- Eye on top of a hand controller for the hook of a neck strap.
- Datum: the case's top face, z up.
- Case: a 2 mm wall with a rounded hole, 4.7 mm across and 6.7 mm fore and aft.
- From inside, a 2.2 x 6.5 mm thread-forming screw with a washer 8 mm across and 0.8 mm thick pulls the lug down.
- Hook: wire up to 3 mm thick, entering from left or right.
- Load: controller and tablet weigh about 8 N; allow 25 N for a jerk, upward or at a slant.
- The eye must not turn on the case.
- Free height above the case: 20 mm.
- 20,000 a year.

All the load goes through one small screw, so the material has to hold a thread well. Glass-filled nylon does, and it resists the hook's wear. The screw reaches 3.7 mm above the case and so has about 5.5 mm in the lug, its point included.

The eye is 3.6 mm wide and 6.6 mm high, which lets a 3 mm hook swing. Round it stands a flat loop 3.2 mm thick with sides 2.2 mm wide. In a 25 N jerk straight up they see 25 / (2 x 2.2 x 3.2) = 1.8 MPa. A jerk to the left or right bends them and is far worse: at its flattest it has a lever of about 6.5 mm, which gives 25 x 6.5 / (2 x 2.2 x 3.2² / 6) = 22 MPa. Glass-filled nylon, even when moist, breaks at about 100 MPa, so the loop holds.

For slanting pulls the loop grows out of a flared foot 10 mm across, which bears on the case well outside the hole. Below it, a key of 4.5 x 6.5 mm fills the hole and stops the lug from turning. It ends 0.2 mm short of the wall's inner face, so the washer clamps the case and not the key.

Two tool halves form loop and foot, and a slide forms the screw's hole.

CAD program (FreeCAD, mm):

```python
"""Lanyard lug. Its own z starts at the case's face."""

import FreeCAD as App
import Part
from FreeCAD import Vector

CASE_WALL = 2
HARD_PILOT_22 = 0.94  # in polycarbonate and glass-filled nylon


def slot(length, width, z, thick):
    """An upright slot centred at height z, its thickness centred on the YZ plane."""
    x, r = -thick / 2, width / 2
    low, high = z - length / 2 + r, z + length / 2 - r
    edges = [
        Part.LineSegment(Vector(x, r, low), Vector(x, r, high)).toShape(),
        Part.Arc(Vector(x, r, high), Vector(x, 0, high + r), Vector(x, -r, high)).toShape(),
        Part.LineSegment(Vector(x, -r, high), Vector(x, -r, low)).toShape(),
        Part.Arc(Vector(x, -r, low), Vector(x, 0, low - r), Vector(x, r, low)).toShape(),
    ]
    return Part.Face(Part.Wire(edges)).extrude(Vector(thick, 0, 0))


def pad(w, h, r, z0, z1):
    """A rounded rectangle from z0 to z1."""
    height = abs(z1 - z0)
    box = Part.makeBox(w, h, height, Vector(-w / 2, -h / 2, min(z0, z1)))
    corners = [e for e in box.Edges if abs(e.BoundBox.ZLength - height) < 1e-3]
    return box.makeFillet(r, corners)


def turned():
    """The lug's foot, a profile of (r, z) revolved about z."""
    flare = Part.BSplineCurve()
    flare.interpolate(Points=[Vector(5, 0, 0.6), Vector(3.6, 0, 2.4), Vector(2.7, 0, 5.4)], Parameters=[0.0, 1.0, 2.0])
    edges = [
        Part.LineSegment(Vector(0, 0, 0), Vector(5, 0, 0)).toShape(),
        Part.LineSegment(Vector(5, 0, 0), Vector(5, 0, 0.6)).toShape(),
        flare.toShape(),
        Part.LineSegment(Vector(2.7, 0, 5.4), Vector(0, 0, 5.4)).toShape(),
        Part.LineSegment(Vector(0, 0, 5.4), Vector(0, 0, 0)).toShape(),
    ]
    return Part.Face(Part.Wire(edges)).revolve(Vector(0, 0, 0), Vector(0, 0, 1), 360)


lug = slot(14, 8, 8.5, 3.2).cut(slot(6.6, 3.6, 9.8, 3.2))
lug = lug.fuse(turned()).removeSplitter()
lug = lug.fuse(pad(4.5, 6.5, 1, 0, 0.2 - CASE_WALL))  # keyed in the case
lug = lug.cut(Part.makeCylinder(HARD_PILOT_22, CASE_WALL + 5, Vector(0, 0, -CASE_WALL)))

result = lug.removeSplitter()
Part.show(result)
```
